At the end of its travel a shock absorber must be stopped softly. This part sits round the piston rod, on the lower mount's flange, and is squeezed by the flat end of the damper body.

- Flange: 45 mm diameter, datum for heights.
- On the flange stand a 22 mm hub, 8.5 mm high, and on it a nut 21 mm across flats, up to 15.5 mm.
- Rod: 14 mm. The part must stay down on the flange when the body moves away.
- Body's end face: 70.5 mm above the flange when extended, 28.5 mm at full travel, with a 16 mm hole.
- Contact to begin 7 to 9 mm before full travel; up to 2.1 kN at the end.
- Surroundings leave 45 mm diameter for it, bulged.
- Oil film, grit, water; up to 80 °C.
- 10,000 a year.

Contact 8 mm before the end makes the part 36.5 mm tall. Nitrile rubber stands the oil and the 80 °C, and moulding gives the whole shape in one step.

The lower 15.5 mm is a pocket that clears the hub and the nut, whose corners measure about 24 mm; it narrows from 26 to 25 mm. Above the nut 21 mm of rubber remain, so the 8 mm crush squeezes that part by 38%. 

The bore through this upper part is 13.6 mm, so it grips the 14 mm rod and the stop stays on its flange. Outside, 37 mm at the foot steps down to 33 mm near the top, with a rounded edge. Squeezed, it swells to about 43 mm on average; a test must show that its fullest point stays inside the 45 mm available. The pocket widens toward the foot, so the core draws out that way. The compound's hardness has to be settled by test against the 2.1 kN.

The model, in CadQuery:

```python
"""Bump stop."""

import cadquery as cq

ROD_D = 14
FLANGE_Z = 47.5
HUB_D = 22
HUB_Z = 56
LOCK_NUT = (ROD_D, 21, 7)  # thread, across flats, height
BUMP_D, BUMP_H, BUMP_POCKET = 37, 36.5, HUB_Z + LOCK_NUT[2] - FLANGE_Z

result = (
    cq.Workplane("XZ")
    .moveTo(BUMP_D / 2, 0)
    .lineTo(BUMP_D / 2, 20)
    .lineTo((BUMP_D - 2) / 2, 23)
    .lineTo((BUMP_D - 4) / 2, BUMP_H - 2)
    .radiusArc(((BUMP_D - 8) / 2, BUMP_H), -2.2)
    .lineTo((ROD_D - 0.4) / 2, BUMP_H)
    .lineTo((ROD_D - 0.4) / 2, BUMP_POCKET)
    .lineTo((HUB_D + 3) / 2, BUMP_POCKET)
    .lineTo((HUB_D + 4) / 2, 0)
    .close()
    .revolve(360, (0, 0, 0), (0, 1, 0))
)
```
